A camera head hangs below a robot's chassis and pans without end. This part holds the bearings of its shaft. Datum: the pan axis and the chassis floor's upper face, z up, in mm.

- Floor: 3 thick, with a 72.4 hole; four M6 from below on a 100 circle at 45°.
- Bearings 35 × 47 × 7 at z 10 to 17 and 23 to 30, with a spiral ring for a 47 bore above them. Shaft seal 38 × 48 × 4 at z 3.5 to 7.5.
- The shaft's flange, 60 across, turns below and reaches up to z 1.
- Worm bracket on z 34: 3 mm dowels at (−21, 46) and (4, 46), M4 at (−14, 46) and (−3, 46). Sensor bracket, also on z 34: M4 at (±12, −48).
- Load: 5 kg, centred 140 below the bearings, braked at 7 m/s².
- Room: 156 across; the foot of the battery socket's bracket begins at y 78.
- Quantity: 40 a year.

Both bearings must share one axis, so this is a turned part in 6061. Their 47 mm seat is bored from above in one chucking, down to a 44 mm shoulder. The groove for the spiral ring is cut at its upper end. The seal's seat and a 63 mm recess, which clears the turning flange by 1.5 mm all round, are bored from below in the second chucking.

Braking gives 5 × 7 × 0.14 = 4.9 N m. The bearings' middles are 13 mm apart, so each takes about 380 N, which is light for this size.

A 72 mm spigot centres the housing in the floor. The body is 116 mm across, which leaves about 6 mm of metal outside the farthest dowel. The dowel holes are reamed to grip, because they set the distance between worm and wheel. The M6 threads are blind and 12 mm deep.

The part in build123d (millimetres):

```python
"""Pan housing, with z up along the pan axis; the chassis floor's upper face lies at z = -210."""

import math
from collections import namedtuple
from build123d import *

Z = Vector(0, 0, 1)
CUT = Mode.SUBTRACT
PITCH = {2.5: 0.45, 3: 0.5, 4: 0.7, 5: 0.8, 6: 1, 8: 1.25, 12: 1.5, 30: 1.5}
CORE = {2.5: 2.05, 3: 2.5, 4: 3.3, 5: 4.2, 6: 5, 8: 6.8, 12: 10.5}
CLEAR = {2.5: 2.9, 3: 3.4, 4: 4.5, 5: 5.5, 6: 6.6, 8: 9}
COUNTERBORE = {4: (8, 4.5), 5: (9.5, 5.5)}  # across and deep, for ISO 4762
COUNTERSINK = {3: 6.8, 4: 9.1, 5: 11.3, 8: 18.1}  # across, for ISO 10642
REAM_STOCK, PRESS = 0.2, 0.02  # left for the reamer; how much smaller a hole is that grips a dowel
Holes = namedtuple("Holes", "kind size at along depth through fine", defaults=(True, None))
Turned = namedtuple("Turned", "outside inside grooves", defaults=((), ()))


def lands(start, *steps, edge=0.5, bore=False):
    """A stepped round face from z = start through (diameter, up to z), with a lead-in on each outer corner."""
    way, points = -1 if bore else 1, []
    for k, (d, end) in enumerate(steps):
        low, high = (edge if not 0 <= n < len(steps) else max(0, min(edge, way * (d - steps[n][0]) / 4)) for n in (k - 1, k + 1))
        points += [(d - 2 * way * low, start)] * bool(low) + [(d, start + low), (d, end - high)] + [(d - 2 * way * high, end)] * bool(high)
        start = end
    return points


def circle_of(d, count, z=0, first=45):
    return [(d / 2 * math.cos(math.radians(first + 360 * k / count)), d / 2 * math.sin(math.radians(first + 360 * k / count)), z) for k in range(count)]


def grid(xs, ys, zs=(0,)):
    return [(x, y, z) for x in xs for y in ys for z in zs]


def both(size, about=0):
    return (about - size, about + size)


TRAY_T = 3
FLOOR_Z = -210
UNDER_Z = FLOOR_Z - TRAY_T
MODULE = 0.8
WORM_PD = 14
PAN_TEETH, TILT_TEETH = 60, 50
PAN_CENTRES, TILT_CENTRES = ((MODULE * teeth + WORM_PD) / 2 for teeth in (PAN_TEETH, TILT_TEETH))
WORM_BASE_T = 3.5
WORM_SCREWS, WORM_DOWELS = grid((-14, -3), [15], [WORM_BASE_T]), grid((-21, 4), [15], [WORM_BASE_T])  # the dowels fix the centre distance; the one at x = 4 takes the worm's thrust
PAN_BEARING_Z, PAN_SEAL_Z, PAN_TOP, PAN_PCD, PAN_SPIGOT = (-200, -187), -206.5, -176, 100, 72
PAN_CLIP_Z = PAN_BEARING_Z[1] + 7
PAN_HOUSING = Turned(lands(UNDER_Z, (PAN_SPIGOT, FLOOR_Z), (116, PAN_TOP)), lands(UNDER_Z, (63, -207), (48, PAN_SEAL_Z + 4), (44, PAN_BEARING_Z[0]), (47, PAN_TOP), bore=True),
                     [(49.5, 47, PAN_CLIP_Z, PAN_CLIP_Z + 1.85)])
RING_BRACKET_T = 3
RING_BRACKET_SCREWS = grid(both(12), [-48], [PAN_TOP + RING_BRACKET_T])
PAN_HOUSING_HOLES = [Holes("tap", 6, circle_of(PAN_PCD, 4, FLOOR_Z), Z, 12, False), Holes("ream", 3 - PRESS, [(x, PAN_CENTRES + y, PAN_TOP) for x, y, _ in WORM_DOWELS], -Z, 7, False),
                     Holes("tap", 4, [(x, PAN_CENTRES + y, PAN_TOP) for x, y, _ in WORM_SCREWS] + [(x, y, PAN_TOP) for x, y, _ in RING_BRACKET_SCREWS], -Z, 9, False)]


def facing(at, way, across=None):
    return Plane(origin=Vector(at), x_dir=across, z_dir=way).location if across else Plane(origin=Vector(at), z_dir=way).location


def outline(corners):
    """A sketch from corners (x, y) or (x, y, radius)."""
    area = sum(a[0] * b[1] - b[0] * a[1] for a, b in zip(corners, [*corners[1:], corners[0]]))
    corners, edges = list(corners)[::1 if area > 0 else -1], []
    arcs = []
    for k, corner in enumerate(corners):
        before, at, after = (Vector(*corners[n % len(corners)][:2]) for n in (k - 1, k, k + 1))
        u, v, r = (before - at).normalized(), (after - at).normalized(), (*corner, 0)[2]
        half = math.radians(u.get_angle(v)) / 2
        arcs.append([at + u * r / math.tan(half), at + (u + v).normalized() * r * (1 / math.sin(half) - 1), at + v * r / math.tan(half)] if r else [at])
    for arc, following in zip(arcs, [*arcs[1:], arcs[0]]):
        edges += [Edge.make_three_point_arc(*arc)] if len(arc) > 1 else []
        edges += [Edge.make_line(arc[-1], following[0])] if (arc[-1] - following[0]).length > 1e-6 else []
    return Sketch([Face(Wire(edges))])


def spin(points, mode=Mode.ADD):
    """Points (diameter, z) revolved about z."""
    return revolve(Plane.XZ * outline([(d / 2, z) for d, z in points]), Axis.Z, mode=mode)


def turn(piece):
    spin([*piece.outside, *(piece.inside[::-1] or [(0, piece.outside[-1][1]), (0, piece.outside[0][1])])])
    for d, lip, start, end in piece.grooves:
        spin([(d, start), (lip, start), (lip, end), (d, end)], CUT)


def drill_depth(holes):
    """How deep the drill's full diameter goes."""
    return holes.depth + (0 if holes.through else 3 * PITCH[holes.size] if holes.kind == "tap" else 0.6 if holes.kind == "ream" else 0)


def drill_size(holes):
    if holes.kind == "tap":
        return holes.size - holes.fine if holes.fine else CORE[holes.size]
    return holes.size if holes.kind == "drill" else round(holes.size - REAM_STOCK, 1) if holes.kind == "ream" else CLEAR[holes.size]


def drill(*sets):
    for holes in (holes for group in sets for holes in group):
        with Locations(*[facing(at, -holes.along) for at in holes.at]):
            if holes.kind == "counterbore":
                CounterBoreHole(CLEAR[holes.size] / 2, COUNTERBORE[holes.size][0] / 2, COUNTERBORE[holes.size][1], holes.depth)
            elif holes.kind == "countersink":
                CounterSinkHole(CLEAR[holes.size] / 2, COUNTERSINK[holes.size] / 2, holes.depth, 90)
            else:
                Cylinder(holes.size / 2, holes.depth, align=(Align.CENTER, Align.CENTER, Align.MAX), mode=CUT)
                if not holes.through:
                    Cylinder(drill_size(holes) / 2, drill_depth(holes), align=(Align.CENTER, Align.CENTER, Align.MAX), mode=CUT)


with BuildPart() as housing:
    turn(PAN_HOUSING)
    drill(PAN_HOUSING_HOLES)

result = housing.part
```
